Two pulse valves feed one deposition tube. A block joins their outlets to the tube's feed and lets purge gas flush both.

Datum: middle of the block, x toward the tube.

- Valve outlets: 6 mm tubes of 4.6 mm bore along x, at y = ±40. They end at x = -6.
- Feed to the tube: 6 mm tube at y = 0, starting at x = +6.
- Purge gas: two weld connectors with an 8 mm spigot, 2 mm long, placed as you like within y = ±60.
- Purge gas must sweep past both valve outlets. Unswept length inside the block at each: under 5 mm.
- Heated from outside to 200 °C, evenly.
- Vacuum-tight, for metal-organic and water vapour.
- One to a system, 40 a year.

Vapour left from one pulse reacts with the next, so purge gas has to pass both valves on its way out. I let it in at both ends of a straight gallery. It sweeps each valve's port and leaves in the middle, toward the tube.

The body is 316L bar, 18 mm square and 104 mm long. Solid metal spreads the heat better than tees and tubes would, and flat sides take heating tape well. A 5 mm gallery is gun-drilled from end to end, and three 4.6 mm ports are drilled into it. Inside the block, only the 3.5 mm from gallery wall to tube end is unswept at each valve.

The tubes sit in sockets of 6.1 mm, 3 mm deep, whose floors lie at x = ±6. The purge connectors sit in 8 mm sockets, 2 mm deep. The sockets place everything for welding. All bores are straight and open, so a wire cathode can be led through the gallery for electropolishing. It needs one: at 5 mm by 104 mm, the polish would otherwise fade within a few bore widths of each end.

The part in build123d (millimetres):

```python
"""Inlet manifold."""

from build123d import *

ADD, CUT = Mode.ADD, Mode.SUBTRACT


def pm(size, middle=0):
    return middle - size, middle + size


def grid(xs, ys):
    return [(x, y) for x in xs for y in ys]


LINE_D = 6
GAS_BORE = 4.6
CONNECTOR_SPIGOT = 8
SPIGOT_L = 2
VALVE_Y = 40
WELD_SOCKET = 3
MANIFOLD = 18
MANIFOLD_L = 104
GALLERY = 5  # purge gas enters at both ends, and sweeps each valve's port toward the feed tube in the middle
MANIFOLD_PORTS, TUBE_SOCKET = {-1: pm(VALVE_Y), 1: [0]}, LINE_D + 0.1
PLANES = {"X": Plane.YZ, "Y": Plane.XZ, "Z": Plane.XY}
MIDDLE = [(0, 0)]


def plane_of(axis):
    return PLANES[axis] if isinstance(axis, str) else Plane(axis)


def pad(sketch, start, end, axis="Z", mode=ADD):
    plane = plane_of(axis)
    low = -max(start, end) if plane is PLANES["Y"] else min(start, end)
    extrude(plane.offset(low) * sketch, abs(end - start), dir=plane.z_dir, mode=mode)


def slab(width, height, start, end, spots=MIDDLE, axis="Z", mode=ADD, r=0):
    with BuildSketch() as sketch:
        with Locations(*spots):
            RectangleRounded(width, height, r) if r else Rectangle(width, height)
    pad(sketch.sketch, start, end, axis, mode)


def disc(d, start, end, spots=MIDDLE, axis="Z", mode=ADD):
    with BuildSketch() as sketch:
        with Locations(*spots):
            Circle(d / 2)
    pad(sketch.sketch, start, end, axis, mode)


def holes(d, start, end, spots=MIDDLE, axis="Z"):
    disc(d, start, end, spots, axis, CUT)


half, reach = MANIFOLD / 2, MANIFOLD_L / 2
with BuildPart() as manifold:
    slab(MANIFOLD, MANIFOLD_L, -half, half)
    holes(GALLERY, -reach, reach, axis="Y")
    for side, ports in MANIFOLD_PORTS.items():
        holes(CONNECTOR_SPIGOT, side * (reach - SPIGOT_L), side * reach, axis="Y")
        holes(GAS_BORE, 0, side * half, grid(ports, [0]), "X")
        holes(TUBE_SOCKET, side * (half - WELD_SOCKET), side * half, grid(ports, [0]), "X")

result = manifold.part
```
